- A hand-turned screw sets the outlet of a jaw crusher by sliding a wedge. This part sits on the screw's outer end. It holds the screw when the wedge is drawn back, and gives a lock something to clamp.
- Heights count from the inner face of the block that carries the screw. A well 62 mm in diameter has its floor at 18 mm.
- The screw's neck is 36 mm in diameter. A spring pin, 10 mm thick and 60 mm long, is pressed across it at 27 mm.
- A clamping ring with a 46 mm bore comes down over the well. It would meet the block at 35 mm, and must grip this part first.
- Drawing back pulls the screw inward, with an estimated 25 kN.
- In work, up to 265 kN pushes the screw outward. A flange on the screw takes that, and none of it may reach the pin.
- Dusty and outdoors; 48 needed a year.

The pin ties this ring to the screw, yet the working thrust must stay off the pin. So the cross hole is 11 mm for a 10 mm pin. But outside the neck the spring pin can open to its free size, up to 10.8 mm, and that leaves as little as 0.1 mm on either side along the screw. Ordinary turning tolerances on the heights can use this up, and then the pin touches before the flange bears. The cross hole must be opened to 12 mm before the collar is made, which leaves at least 0.6 mm.

The collar is 18 mm high and stands from 18 to 36 mm. It is thus 1 mm proud of the face where the clamping ring would bottom, and the ring presses it onto the floor of the well. Once it is clamped, the pin keeps the screw from turning, apart from the small play in the hole.

The outside is 60 mm, as long as the pin, so that the pin's ends don't stick out and foul the 62 mm well. The bore of 36.1 mm slides over the neck.

It is a plain round part, turned from C45 bar, cross-drilled and phosphated. The edges have 1 mm chamfers.

The model, in build123d:

```python
"""Screw collar. Its hole is wider than the pin, to keep the wedge's thrust off the pin.

z = 0 is the collar's middle, 27 mm from the inner face of the block.
"""

from build123d import *

SCREW_NECK = 36
COLLAR_D = 60
COLLAR_T = 18
COLLAR_HOLE = 11
Y = Vector(0, 1, 0)
Z = Vector(0, 0, 1)
CUT = Mode.SUBTRACT
STANDING = (Align.CENTER, Align.CENTER, Align.MIN)


def facing(point, way):
    """The place of a round part whose z points that way."""
    way = Vector(way)
    return Plane(point, x_dir=Z.cross(way) if way.Y else Y, z_dir=way).location


def boss(points, way, d, length, mode=Mode.ADD):
    with Locations(*[facing(point, way) for point in points]):
        Cylinder(d / 2, length, align=STANDING, mode=mode)


def drill(points, way, d, depth):
    boss(points, way, d, depth, CUT)


def spacer(bore, outside, long):
    with BuildPart() as sleeve:
        Cylinder(outside / 2, long, align=STANDING)
        Hole(bore / 2)
        chamfer(sleeve.edges().filter_by(GeomType.CIRCLE), 1)
    return sleeve.part


with BuildPart() as collar:
    with Locations((0, 0, -COLLAR_T / 2)):
        add(spacer(SCREW_NECK + 0.1, COLLAR_D, COLLAR_T))
    drill([(0, -COLLAR_D / 2, 0)], Y, COLLAR_HOLE, COLLAR_D)

result = collar.part
```
